- Holds two hydraulic hoses above a loader's coupler and helps brace the flange that the coupler lifts.
- Datum: upper rear edge of a square tube; y to the rear, z up along its rear face.
- Tube: 100 mm square, 12 mm corners, y -100 to 0, top at z 0.
- Flange: 10 mm plate falling 45° to the rear. Its upper face starts at y 7, z -18 and is 65 mm wide. The coupler works underneath it.
- Hoses: 14 mm, with 17 mm ferrules that must pass through. They run parallel to the tube at y 47 and y 76, z -4, in snap bushings for 22.2 mm holes in plate up to 6.4 mm.
- Load: about 1.7 kN from the flange, pushing up; the hoses tug lightly as the cylinders swing.
- Outdoors. Two per grapple, 1,000 a year.

Both jobs lie in one plane across the tube, so one flat plate does them. It is laser-cut from 6 mm S355, within the bushings' grip, then tumbled, welded on and painted with the frame.

The foot reaches 40 mm forward over the tube and stands 13 mm above it. The plate then wraps the tube's rear corner and lies along the flange to 10 mm short of its edge. That is a 55 mm seat, so 1.7 kN presses on it with only about 5 MPa. Bending counts for more: at the tube's rear face the plate is 24 mm deep and the load's lever is 26 mm, which makes about 77 MPa, still far below the 355 MPa at which S355 yields.

The two 22.2 mm holes are 29 mm apart, which leaves 6.8 mm of plate between them. The outer end is rounded to 17 mm about the rear hole, leaving 5.9 mm round the bushing. Straight edges run from there to the foot and to the flange, with no hook for brush to catch.

The part in CadQuery (millimetres):

```python
"""Hose guide. Holds two branch hoses up out of the coupler's way, and braces the top flange."""

from math import acos, atan2, cos, hypot, radians, sin
import cadquery as cq


def back(behind, up):
    """A side-view point from the rear hose hole, given by its place behind the tube's rear face and up from 500 mm below the tube's top."""
    return behind - TEE_BEHIND, up - EYE_UP


def on_flange(out):
    """A side-view point, measured from the root of the top flange's upper face."""
    droop = radians(FLANGE_DROOP)
    return back(out * cos(droop) + PLATE * sin(droop),
                LATCH_UP + POCKET_H - out * sin(droop) + PLATE * cos(droop))


def tangent(point, radius, side):
    """Where a line from the point touches a circle about the origin."""
    x, y = point
    angle = atan2(y, x) + side * acos(radius / hypot(x, y))
    return radius * cos(angle), radius * sin(angle)


PLATE = 10
SADDLE_PLAY = 1
LEAN = 18
TUBE = 100
TUBE_R = 12
UPRIGHT_L = 300
BACK_H = 2 * TUBE + UPRIGHT_L
LAND = 10
POCKET_H, LATCH_UP = 419, 56
FLANGE_W = 65
FLANGE_DROOP = 45
TEE_BEHIND = 76
BRACKET_R = 17
BRACKET_T = 6
HOSE_HOLE_D = 22.2
EYE_BEHIND = 47
EYE_UP = 496
HOSE_GUIDE_FOOT = 40

top = EYE_UP + BRACKET_R
corners = [back(-HOSE_GUIDE_FOOT, top), back(-HOSE_GUIDE_FOOT, BACK_H - LAND),
           on_flange(-2 * PLATE), on_flange(FLANGE_W - LAND)]
start = tangent(corners[0], BRACKET_R, -1)
end = tangent(corners[-1], BRACKET_R, 1)

# The side view leans 18 degrees forward with the tube's rear face, its origin at the rear hose hole
side = cq.Workplane("YZ").transformed(rotate=(0, 0, LEAN))

saddle = (
    side.center(*back(-TUBE / 2, BACK_H - TUBE / 2))
    .rect(TUBE + SADDLE_PLAY, TUBE)
    .extrude(BRACKET_T, both=True)
    .edges("|X")
    .fillet(TUBE_R)
)
hose_holes = (
    side.pushPoints([(0, 0), back(EYE_BEHIND, EYE_UP)])
    .circle(HOSE_HOLE_D / 2)
    .extrude(BRACKET_T, both=True)
)
guide = (
    side.moveTo(*start)
    .lineTo(*corners[0])
    .lineTo(*corners[1])
    .lineTo(*corners[2])
    .lineTo(*corners[3])
    .lineTo(*end)
    .threePointArc((BRACKET_R, 0), start)
    .close()
    .extrude(BRACKET_T / 2, both=True)
    .cut(saddle)
    .cut(hose_holes)
)

result = guide
```
